On a sailing drone, the mainsheet runs along a 2 mm aluminium hatch cover, turns upward through an eye and goes to the boom. This part lies under the cover, carries the eye's two M4 screws, and ties it to the winch's aft M5 bolt. From that bolt the screws are 113 and 131 mm aft, all on the centreline; the cover's edge is screwed down 147 mm aft of the bolt. At the winch's stall each run of the sheet pulls with 237 N, which makes about 360 N forward, 16 mm above the cover, and 200 N up. The underside of the cover is hollow to a radius of 423 mm, salt air reaches it, and 12 are needed a year.

The eye's pull tips it forward, and the thin cover alone would flex under it. A stiff bar takes the tipping and gives the screws real thread depth.

It is a flat bar of 6061, 14 × 10 mm and 147 mm long, sawn and tapped. The tipping moment is 360 N × 23 mm, from the sheet to the bar's middle, or 8.3 N m. If one section at an M4 hole took all of it, its modulus of (14 − 4) × 10² / 6 = 167 mm³ would give 50 MPa, far below the alloy's yield of about 275 MPa.

The 10 mm height gives an M4 screw two and a half diameters of thread.

The top stays flat. Across 14 mm the cover's hollow is only 0.06 mm deep, so sealant fills it and no machining is needed.

CAD program (FreeCAD, mm):

```python
"""Eye backing bar. A flat bar under the middle cover: it carries the mainsheet's eye, and ties it to the winch's base.

x runs forward from the boat's stern, which puts the winch's aft bolt at x = 1012; the bar's top is at z = 0.
"""

import FreeCAD as App
import Part
from FreeCAD import Vector

WINCH_X = 1062
WINCH_BOLT = 50
MAIN_EYE = (890, 0)
EYE_HOLES = 18
EYE_BACKING, EYE_BACKING_X = (14, 10), (875, 1022)

MAIN_EYE_HOLES = [(MAIN_EYE[0] + way * EYE_HOLES / 2, MAIN_EYE[1]) for way in (-1, 1)]
BACKING_THREADS = [*((x, 4) for x, _ in MAIN_EYE_HOLES), (WINCH_X - WINCH_BOLT, 5)]

aft, fore = EYE_BACKING_X
width, height = EYE_BACKING
bar = Part.makeBox(fore - aft, width, height, Vector(aft, -width / 2, -height))
for x, d in BACKING_THREADS:
    bar = bar.cut(Part.makeCylinder(d / 2, height + 2, Vector(x, 0, -height - 1)))

result = bar
Part.show(result)
```
